Air at 6 bar has to get from an inlet valve low on the front of a rotary table to a tee on its near side wall, both with cutting-ring sockets for 14 mm tube. Taking the housing's front face, the spindle's vertical plane and the floor as datums, the valve's socket has its floor 14 mm in front, 380 mm to the far side and 45 mm up, and points across the machine; the tee's is 40 mm behind, 481 mm to the near side and 573 mm up, and points down the wall's slope, 21.5 degrees from vertical. The housing is 505 mm wide to the near side at its foot, an opening for the motor starts 65 mm above the floor and must stay free, a 1016 mm faceplate turns 79 mm in front of the housing about an axis 660 mm up, chips and coolant fall on everything, and 12 sets are built a year. Three clips screwed to the housing's front support the line: two along the base, 449 mm to the near side and 300 mm to the far side, and one at the near corner, 365 mm up. The valve is held by the tube alone.

The line follows the housing's edges, where it is out of the way. From the tee it runs down the slope, crosses to the front, drops down the corner and goes along the front of the base to the valve. Along the base its top is 52 mm above the floor, below the motor's opening. It stands 7 mm off the front face and leaves 58 mm to the turning faceplate.

That takes three bends, all with a 30 mm centreline radius, so one former does them all. The shortest end leg still has about 59 mm of straight tube, which the cutting ring and its nut need.

The tube is 14 x 1.5 mm. Pressure hardly loads it: 0.6 × 11 / (2 × 1.5) = 2.2 MPa. Steel is there for falling chips, for the rings to bite into and to carry the valve, whose socket floor lies 80 mm beyond the last clip.

Precision steel tube is bent in one piece about 1.4 m long, with no joint between tee and valve. It is painted except at the ends, where the rings must grip bare metal.

The part in CadQuery (millimetres):

```python
"""Supply tube."""

import cadquery as cq

TOP_HALF = 300
EAVE_Z = 902
LEAN = 21.5
TUBE_D, TUBE_WALL, TUBE_BEND = 14, 1.5, 30
LUBRICATOR_AT = (-106, -352, 48)
RISER_X = -40
SOCKET_FLOOR = 20
SUPPLY_X, SUPPLY_Y, SUPPLY_Z, INLET_Y = 14, -509, 45, 380


def point(frame, *at):
    return (frame * cq.Location(at)).toTuple()[0]


WALL = cq.Location((0, -TOP_HALF, EAVE_Z), (90 - LEAN, 0, 0))


def tube(corners):
    path = cq.Wire.makePolygon([cq.Vector(*c) for c in corners]).fillet(TUBE_BEND)
    start = cq.Plane(origin=corners[0], normal=cq.Vector(*corners[1]) - cq.Vector(*corners[0]))
    return (
        cq.Workplane(start)
        .circle(TUBE_D / 2)
        .circle(TUBE_D / 2 - TUBE_WALL)
        .sweep(path)
    )


LUB_S, LUB_H = LUBRICATOR_AT[1:]
SUPPLY_PATH = [
    point(WALL, RISER_X, LUB_S - SOCKET_FLOOR, LUB_H),
    point(WALL, RISER_X, -440, LUB_H),
    (SUPPLY_X, SUPPLY_Y, 400),
    (SUPPLY_X, SUPPLY_Y, SUPPLY_Z),
    (SUPPLY_X, INLET_Y, SUPPLY_Z),
]

result = tube(SUPPLY_PATH)
```
